Needed: 10,000 a year of a closure for the rear end of a small air cylinder. It seals the bore for good, but must come out for service.

Depths from the cylinder's rear face:

- The recess is 13 mm in diameter and 4.5 mm deep.
- A shoulder then narrows at 30° to the axis, down to a smooth 12 mm bore.
- The smooth bore ends at 12 mm. From there on the hole is rough and only 11 mm wide.
- A lugless retaining ring holds the part from outside. Its inner face lies at 3 mm and its opening is 10.8 mm wide.
- An air port, centred at 52 mm, must stay free.

The seal is an O-ring, 9.5 x 1.5 mm. Air pressure is 0.7 MPa, with a proof test at 1.05 MPa, which pushes outward with about 119 N. The piston never touches this part.

Nothing slides here and the load is small, so a plastic moulding does the job. At proof pressure the flange bears on the retaining ring with 119 N / 35 mm² = 3.4 MPa, which acetal takes easily.

The 12.7 mm flange is 1.4 mm thick and runs into a cone that meets the bore's shoulder. An 11.8 mm spigot centres the cap in the smooth bore. The 10 mm nose reaches into the rough hole and clears it by 0.5 mm all round.

A blind core, 5.6 mm wide and 8.5 mm deep, opens outward and keeps the moulded walls between about 2.3 and 3.6 mm, so that they cool without deep sinks. Core, spigot and nose have 1° of draft.

The O-ring groove starts 3.5 mm from the outer face, within the smooth bore. It is turned after moulding. A moulded groove would need a split tool, whose parting lines would cross the seal.

The model, in build123d:

```python
"""Head cap. The O-ring's groove is turned, so that no parting line crosses the seal."""

import math
from build123d import *

MOUTH = 0.2  # radius on the edge at the spigot's inner end
BORE_D = 12
RECESS_D = 13
REAR_RECESS = 4.5
LEAD_ANGLE = 30  # shoulders that the seals pass
RING_T = 1
REAR_RING = 2
FLANGE_D, SPIGOT_D, CAP_SPIGOT_D = RECESS_D - 0.3, BORE_D - 0.08, BORE_D - 0.2  # only the spigots centre the closures
SEAT_PLAY = 0.1  # with the flanges' clearance on the cone, 0.35 of end play lets the rings in
COVER_CONE_L, CAP_CONE_L = ((FLANGE_D - d) / 2 / math.tan(math.radians(LEAD_ANGLE)) for d in (SPIGOT_D, CAP_SPIGOT_D))
ORING_GROOVE_D = 9.6
ORING_GROOVE_W = 2
CAP_FLANGE_T = REAR_RECESS - REAR_RING - RING_T - SEAT_PLAY
CAP_L, CAP_GROOVE_AT, CAP_NOSE_L, CAP_CORE_D, CAP_CORE_DEEP, DRAFT = 11, 3.5, 4, 5.6, 8.5, 1
NOSE_D, CAP_R, CAP_ROOT_R = 10, 1, 0.6


def outline(corners, plane=Plane.XY):
    """A closed sketch through (u, v) or (u, v, fillet radius)."""
    with BuildSketch(plane) as sketch:
        with BuildLine():
            Polyline(*[corner[:2] for corner in corners], close=True)
        make_face()
        for u, v, radius in (corner for corner in corners if len(corner) == 3):
            fillet(sketch.vertices().sort_by_distance((u, v, 0))[0], radius)
    return sketch.sketch


def half_section(steps):
    """The sketch of a round piece about Z, through (diameter, z)."""
    return outline([(d / 2, *rest) for d, *rest in steps], Plane.XZ)


def groove(root_d, outer_d, at, width):
    return half_section([(root_d, at), (outer_d, at), (outer_d, at + width), (root_d, at + width)])


def head_cap_blank():
    """Origin: the outer face, which bears on the retaining ring."""
    nose, root, taper = CAP_L - CAP_NOSE_L, CAP_FLANGE_T + CAP_CONE_L, 2 * math.tan(math.radians(DRAFT))
    with BuildPart() as blank:
        revolve(half_section([(CAP_CORE_D, 0), (FLANGE_D, 0), (FLANGE_D, CAP_FLANGE_T), (CAP_SPIGOT_D, root),
                              (CAP_SPIGOT_D - taper * (nose - root), nose, MOUTH), (NOSE_D, nose, CAP_ROOT_R),
                              (NOSE_D - taper * CAP_NOSE_L, CAP_L, CAP_R), (0, CAP_L), (0, CAP_CORE_DEEP),
                              (CAP_CORE_D - taper * CAP_CORE_DEEP, CAP_CORE_DEEP, CAP_R)]), Axis.Z)
    return blank.part


with BuildPart() as cap:
    add(head_cap_blank())
    revolve(groove(ORING_GROOVE_D, BORE_D, CAP_GROOVE_AT, ORING_GROOVE_W), Axis.Z, mode=Mode.SUBTRACT)

result = cap.part
```
